Under the deck of a guided vehicle, six cables of 5 to 10 mm diameter run side by side along an upright steel bulkhead, and their far end is twisted back and forth through ±100° by a steered wheel. A support fixed to the bulkhead must carry them and hold them still, so that the movement stays in the loop beyond. Measured from the bulkhead's face, the cables occupy 3 to 49 mm; the deck is 26 mm above their underside. The frame is welded and painted, and 160 supports are needed a year.

The cables cross the support in one flat layer, so it is a small shelf standing 52 mm out from the bulkhead, 3 mm past the outermost cable.

Its edges matter most, because the cables are tugged over them each time the wheel steers. A flat plate would offer them two cut edges. I bend the sheet down on both sides instead, into a channel 40 mm wide and 10 mm deep, and the cables leave over bends with a 4 mm outside radius. The flanges also stiffen the shelf.

Three 6 mm holes, 13, 26 and 39 mm from the bulkhead, take cable ties that hold the layer down. Its innermost cable lies 3 to 10 mm from the bulkhead and the first hole spans 10 to 16 mm, so with the holes alone no tie could come round that cable. The end at the bulkhead therefore has a notch in the middle of its width, 6 mm wide and 4 mm deep, which the weld leaves free; a tie runs up through the notch, over the cable and down the first hole. The outermost cable's tie goes round the shelf's free end.

It is laser-cut and bent from 2 mm S235, which welds straight to the bulkhead and needs no screws under the deck.

The part in build123d (millimetres):

```python
"""Loop shelf."""

from build123d import *

SKIN = 2
SHELF_L = 52
SHELF_W = 40
UP = Vector(0, 0, 1)
HANGING = (Align.CENTER, Align.CENTER, Align.MAX)


def on(face, *points):
    """Places at these points, on a face that looks the given way."""
    return [Location(Plane(p, z_dir=face)) for p in points]


def holes(places, d, depth):
    with Locations(*places):
        Cylinder(d / 2, depth, align=HANGING, mode=Mode.SUBTRACT)


def folded(plane, points, t, radius=None):
    """The section of a bent sheet, from the corners of its middle line; the inside radius is one thickness unless given."""
    with BuildSketch(plane) as section:
        with BuildLine():
            FilletPolyline(*points, radius=(radius or t) + t / 2)
        trace(line_width=t)
    return section.sketch.clean()


half = (SHELF_W - SKIN) / 2
with BuildPart() as p:
    extrude(folded(Plane.YZ, [(-half, -10), (-half, -SKIN / 2), (half, -SKIN / 2), (half, -10)], SKIN), SHELF_L)
    holes(on(UP, *[(k * SHELF_L / 4, 0, 0) for k in (1, 2, 3)]), 6, SKIN)  # for cable ties
    Box(4, 6, SKIN, align=(Align.MIN, Align.CENTER, Align.MAX), mode=Mode.SUBTRACT)  # notch for the innermost cable's tie; the weld leaves it free

result = p.part
```
